A toy robot's left hand is a closed fist that a child can turn at the wrist without end. It joins a forearm made of two halves, which close round it: their bore is 7.8 mm wide and runs from the wrist's face to a rib whose top is 5.2 mm above. A 7.5 × 1.5 mm rubber ring on that rib brakes the turning when squeezed to 1.3 mm.

On the outer side, 8 mm from the wrist's axis, a separate cover forms the back of the hand. Its rim is 22 mm wide and reaches from 1.4 to 25.6 mm below the wrist's face; its spigot is 18.7 mm wide, reaches from 2.8 to 24.5 mm below and goes 2.5 mm in. The fist holds nothing, but a child may pull it with 90 N. Yearly need: 60,000.

A solid fist of this size would sink and take long to cool, so it is hollow under the hand's cover. The hollow reaches on into fingers and thumb, and its mouth takes the cover's spigot, which is cemented. Black ABS is moulded for it. The fingers still keep walls of about 3.5 mm in front and 4 mm below, and nearly 5 mm at the knuckles' pads, against about 2 mm in the palm. They set the cooling time, and need long packing against sink marks.

The wrist is a 7.5 mm neck with a head of 11.1 mm, which begins 6.5 mm above the wrist's face. That leaves 1.3 mm over the forearm's rib for the ring. The head overlaps the bore by 1.65 mm all round, and since the forearm closes round it, no screw is needed and the hand can turn endlessly.

The neck has a bore of 3.8 mm to keep its wall, 1.85 mm, near that of the palm. About 33 mm² remain, and 90 N gives just under 3 MPa.

Grooves part the four fingers, which differ slightly in length, and pads form the knuckles. All are open to the mould's two halves, which part along the wrist. Only the neck's bore needs a slide.

The part in CadQuery (millimetres):

```python
"""Left fist."""

import math
import cadquery as cq


def both_sides(half):
    """A whole outline from the corners of its right half."""
    return [*half, *((-p[0], *p[1:]) for p in reversed(half) if p[0])]


EASED = 1.3
WRIST_D, WRIST_BORE, WRIST_RIB = 7.5, 3.8, 5.2
FINGER = [(8.8, -21), (8.8, -26.4), (6, -28.2), (0, -28.6), (-11, -28.2), (-15, -25.8), (-14.5, -17.6), (-11.5, -13.4), (-4, -13), (-4, -21.5)]
PALM = both_sides([(6.5, -1, 1), (12, -7, 4), (12.1, -26.5, 1.5)])
THUMB = [(-11, -5.5, 2), (-4, -3.5, 2), (-2, -7.5, 1), (4.5, -8.5, 2), (4.5, -14.5, 2), (-10.5, -15, 3)]
HAND_BACK = 8
KNUCKLE = (-1.2, 2.2, -29.2)  # a pad on each finger: from, to, top
KNUCKLE_STEPS = [(3.2, -31), (3.5, -27.7), (5.9, -27.6), (6.2, -26.8), (12, -26.7), (12, -31)]  # the steps behind it
HAND_COVER = both_sides([(6.3, -1.4, 1), (11, -7.2, 4), (10.5, -25.6, 2)])


def tan(degrees):
    return math.tan(math.radians(degrees))


def spot(axis, at, h):
    """The point at height h along an axis; at is (y, z) for X, (x, z) for Y and (x, y) for Z."""
    return cq.Vector(*{"X": (h, at[0], at[1]), "Y": (at[0], h, at[1]), "Z": (at[0], at[1], h)}[axis])


def rect(u0, u1, v0, v1, r=0):
    return [(u0, v0, r), (u1, v0, r), (u1, v1, r), (u0, v1, r)]


def inset(corners, by):
    """An outline (u, v, corner radius) with each side moved inward."""
    pts = [complex(*c[:2]) for c in corners]
    hand = math.copysign(1, sum((a.conjugate() * b).imag for a, b in zip(pts, pts[1:] + pts[:1])))
    ways = [(b - a) / abs(b - a) for a, b in zip(pts, pts[1:] + pts[:1])]
    moved = []
    for k, corner in enumerate(corners):
        before, after = ways[k - 1], ways[k]
        a, b = pts[k] + 1j * hand * before * by, pts[k] + 1j * hand * after * by
        turn = (before.conjugate() * after).imag
        p = a + before * ((b - a).conjugate() * after).imag / turn
        radius = corner[2] if len(corner) > 2 else 0
        moved.append((p.real, p.imag, radius and max(radius - math.copysign(1, turn * hand) * by, 0.4)))
    return moved


def outline(corners, axis, h):
    """A closed wire of lines and arcs at height h along an axis. Radii shrink where they would not fit."""
    n, pts = len(corners), [spot(axis, c[:2], h) for c in corners]
    half = [(pts[k] - pts[k - 1]).getAngle(pts[(k + 1) % n] - pts[k]) / 2 for k in range(n)]
    wish = [(c[2] if len(c) > 2 else 0) * math.tan(t) for c, t in zip(corners, half)]
    fits = [min(1, 0.96 * (pts[(k + 1) % n] - pts[k]).Length / max(wish[k] + wish[(k + 1) % n], 1e-9)) for k in range(n)]
    bends = []
    for k, p in enumerate(pts):
        reach = wish[k] * min(fits[k - 1], fits[k])
        if reach:
            back, on = (pts[k - 1] - p).normalized(), (pts[(k + 1) % n] - p).normalized()
            middle = p + (back + on).normalized() * (reach * math.tan(half[k] / 2))
            bends.append((p + back * reach, middle, p + on * reach))
        else:
            bends.append((p, None, p))
    edges = []
    for (a, middle, b), following in zip(bends, bends[1:] + bends[:1]):
        if middle is not None:
            edges.append(cq.Edge.makeThreePointArc(a, middle, b))
        edges.append(cq.Edge.makeLine(b, following[0]))
    return cq.Wire.assembleEdges(edges)


def stack(axis, levels):
    """A ruled loft through (height, corners) along an axis."""
    return cq.Solid.makeLoft([outline(corners, axis, h) for h, corners in levels], True)


def slab(corners, axis, a, b, draft=1.0):
    """An outline drawn from a to b along an axis, narrowing by its draft."""
    return stack(axis, [(a, corners), (b, inset(corners, abs(b - a) * tan(draft)))])


def turned(profile):
    """A profile of (radius, height) revolved about Z."""
    return cq.Workplane("YZ").polyline(profile).close().revolve(360, (0, 0), (0, 1))


def rod(d, a, b, draft=0.0):
    """A pin of diameter d at a, narrowing by its draft toward b."""
    return turned([(0, a), (d / 2, a), (d / 2 - abs(b - a) * tan(draft), b), (0, b)])


def fist_room():
    """The hollow under the hand cover, which reaches on into thumb and fingers."""
    palm = both_sides([(5.6, -2.6, 1), (9.5, -7.8, 2), (9.5, -24.6, 1)])
    thumb = [(-8.8, -8, 0.6), (-5.4, -6.2, 0.6), (-3.2, -9.6, 0.6), (2.6, -10.3, 0.6), (2.6, -12.8, 0.6), (-8.6, -13.2, 0.6)]
    return [
        slab(palm, "X", HAND_BACK + 2, -4.6),
        slab(rect(-9, 9, -24.3, -17.2, 1), "X", 0, -11.2),
        slab(thumb, "X", 0, -10.3),
    ]


def make_left_fist():
    head, r = WRIST_RIB + EASED, WRIST_D / 2
    grooves = [
        (y + dy, inset(FINGER, depth))
        for y, shorter in ((-9, 0.3), (-3, 0), (3, 0.1), (9, 0.5))
        for dy, depth in ((-3, 1.1 + shorter), (-2.2, shorter), (2.2, shorter))
    ] + [(12, inset(FINGER, 1.7))]
    sides = stack("X", [(-16, rect(-11.3, 11.3, -32, 0)), (0, rect(-11.9, 11.9, -32, 0)), (13, rect(-11.4, 11.4, -32, 0))])
    fist = cq.Workplane(obj=stack("Y", grooves)).intersect(sides)

    palm = stack("X", [(-6.6, inset(PALM, 1.3)), (-5, inset(PALM, 0.2)), (0, PALM), (HAND_BACK, inset(PALM, 0.3))])
    thumb = stack("X", [(-3, inset(THUMB, 0.35)), (-11.2, inset(THUMB, 0.6)), (-12.3, inset(THUMB, 1.4))])
    wrist = turned([
        (0, -2.3), (r + 2.1, -2.3), (r + 1.9, -0.05), (r, -0.02),
        (r, head), (r + 1.8, head + 0.03), (r + 1.8, head + 1.6), (0, head + 1.6),
    ])
    back, front, top = KNUCKLE
    knuckles = [slab(rect(back, front, y - 2.5, y + 2.5), "Z", top + 2, top, 8) for y in (-8.8, -3, 3, 8.8)]
    fist = fist.union(cq.Workplane().add([palm, thumb])).union(wrist).union(cq.Workplane().add(knuckles))

    # across the fingers and the thumb
    joints = [
        slab(rect(-13, 13, -22.2, -21.4), "X", -14.2, -17, -10),
        *(slab(rect(y - 0.35, y + 0.35, -13.4, -7), "X", -11.9, -13, -10) for y in (-2.5, 0.8)),
    ]
    steps = slab(KNUCKLE_STEPS, "Y", -13, 13, 0)
    return (
        fist.cut(cq.Workplane().add([steps, *joints]))
        .cut(cq.Workplane().add(fist_room()).add(rod(WRIST_BORE, head + 2, -1, 1)))
        .cut(slab(inset(HAND_COVER, -0.15), "X", HAND_BACK, HAND_BACK + 2, 0))
    )


result = make_left_fist()
```
